A small pocket clip needs a spring to hold it shut on cloth.

- It sits round a 1.5 mm rivet, between two steel faces that are parallel when shut: one 3.4 mm from the rivet's axis, the other 2.8 mm.
- Along the rivet there is 9.0 mm between the lever's flanks.
- The spring pushes the faces apart on the thumb's side, where they run 11.5 mm from the axis.
- The teeth are 12 mm from the axis on the other side, and must press with at least 3 N when shut.
- The clip opens 30°. A thumb 10 mm from the axis may need at most 15 N.
- The clip is opened several times a day, in splashes and damp cloth.

Quantity: 100,000 a year.

Shut, the spring must give at least 3 x 12 = 36 N·mm; open, at most 150 N·mm. A torsion coil round the rivet does this in the space between the faces.

It is coiled from 1 mm stainless spring wire, which needs no plating in the damp. The mean diameter is 4.2 mm, so the coil measures 5.2 mm outside and clears both faces by 0.5 mm. About six and a half turns at 1.1 mm pitch take 8.1 mm of the 9.0 mm. Two 7 mm legs leave on the same side and spread by 4.1° each, so that their tips meet the faces.

The rate is about 1.8 N·mm per degree. The program draws the spring as it sits in the shut clip, so it must be wound with its legs about 40° apart, not the 8.2° drawn. That gives 32° of preload, of which about 23° should remain once the loose coil settles on the rivet: 42 N·mm, or 3.5 N at the teeth. Open, at up to 55°, it gives 100 N·mm, or 10 N at the thumb. Bending stress is then about 1,200 MPa, high enough to call for a cycling test.

The part in FreeCAD (millimetres):

```python
"""Clip spring, drawn as it sits in the shut clip; loose, its legs stand 32 degrees wider, about 40 apart.

The origin is the middle of the coil, halfway between the two faces:
0.3 mm from the rivet's axis, toward the face that is 3.4 mm from it.
"""

import FreeCAD as App
import Part
from FreeCAD import Vector

WIRE_D = 1
COIL_R = 2.1
COIL_PITCH = 1.1
COILS = 6
LEG_L = 7
LEG_SPREAD = 4.1
COIL_ANGLE = 360 * COILS + 180 - 2 * LEG_SPREAD
COIL_L = COIL_PITCH * COIL_ANGLE / 360


def spring_path():
    """Along the wire: a leg, the coil about z, a leg. Both legs point toward -x."""
    helix = Part.makeHelix(COIL_PITCH, COIL_L, COIL_R)
    helix.translate(Vector(0, 0, -COIL_L / 2))
    helix.rotate(Vector(0, 0, 0), Vector(0, 0, 1), LEG_SPREAD - 90)
    coil = helix.Edges[0]
    ends = (coil.FirstParameter, coil.LastParameter)
    start, end = [coil.valueAt(p) for p in ends]
    leg_in, leg_out = [
        Vector(t.x, t.y, 0).normalize() * LEG_L for t in [coil.tangentAt(p) for p in ends]
    ]
    return Part.Wire(
        [
            Part.LineSegment(start - leg_in, start).toShape(),
            coil,
            Part.LineSegment(end, end + leg_out).toShape(),
        ]
    )


path = spring_path()
leg = path.Edges[0]
section = Part.Circle(
    leg.valueAt(leg.FirstParameter), leg.tangentAt(leg.FirstParameter), WIRE_D / 2
)
result = path.makePipeShell([Part.Wire([section.toShape()])], True, True)
Part.show(result)
```
